A telescopic prop holds up a conveyor's incline. Its two outer tubes pivot at the foot; design the inner tubes, which a crossbar joins at the top. Heights are along the prop from the foot pivot.

- The outer tube's bore is 31 mm square with 1 mm corner radii, and its open end is at 340 mm.
- Closing, the inner tube lands on a 12 mm round spacer centred on the pivot. The crossbar must then stay at least 25 mm above the outer tube, for fingers.
- Stroke: at least 184 mm, without steps.
- Opening is stopped by an M5 screw with an 8.5 mm head, running in a 10 mm slot in the outer tube's back from 18 to 270 mm.
- At 300 mm a knob presses a 7 mm brass pad on one side with up to 2.5 kN.
- Each tube carries an estimated 410 N lengthwise.
- Indoors, some oil; 600 a year.

The finger gap fixes the length. Closed, the tube stands on the spacer 6 mm above the pivot, so 360 mm of tube puts the crossbar 6 + 360 − 340 = 26 mm above the outer tube.

I use 30 x 30 x 3 mm S355 tube, sawn, tapped, and zinc plated after it is welded to the crossbar. It has 1 mm of play in the bore, and its 4 mm outer corners stay clear of the bore's 1 mm ones.

The 3 mm wall serves the clamp and the stop. The knob's small pad bends the wall, and a 2 mm wall would be stressed about (3 / 2)² = 2.25 times as much. The M5 thread gets 3 / 0.8 = 3.75 turns.

That thread is 20 mm above the lower end. Closed, the screw's head is still nearly 4 mm from the slot's lower end. Fully open, the head meets the upper end with the tube's foot at 270 − 4 − 20 = 246 mm. That gives 240 mm of stroke, leaves 94 mm of overlap and keeps the tube under the knob.

CAD program (FreeCAD, mm):

```python
"""Inner tube. The origin is at its upper end, under the crossbar; +z runs up the prop and +x faces its back."""

import FreeCAD as App
import Part
from FreeCAD import Vector

M5 = 5
INSIDE_R = 1
INNER = 30  # its thick wall gives it rounder corners
INNER_WALL, INNER_L = 3, 360  # it lands on the spacer with a finger's room under the crossbar
STOP_AT = 20


def rounded_bar(w, h, r, start, end):
    bar = Part.makeBox(w, h, end - start, Vector(-w / 2, -h / 2, start))
    upright = [e for e in bar.Edges if e.BoundBox.ZLength > (end - start) / 2]
    return bar.makeFillet(r, upright)


def tube(w, h, start, end, wall):
    outside = rounded_bar(w, h, wall + INSIDE_R, start, end)
    inside = rounded_bar(w - 2 * wall, h - 2 * wall, INSIDE_R, start, end)
    return outside.cut(inside)


stop_thread = Part.makeCylinder(
    M5 / 2, 2 * INNER_WALL, Vector(INNER / 2, 0, STOP_AT - INNER_L), Vector(-1, 0, 0)
)

inner = tube(INNER, INNER, -INNER_L, 0, INNER_WALL).cut(stop_thread)

result = inner
Part.show(result)
```
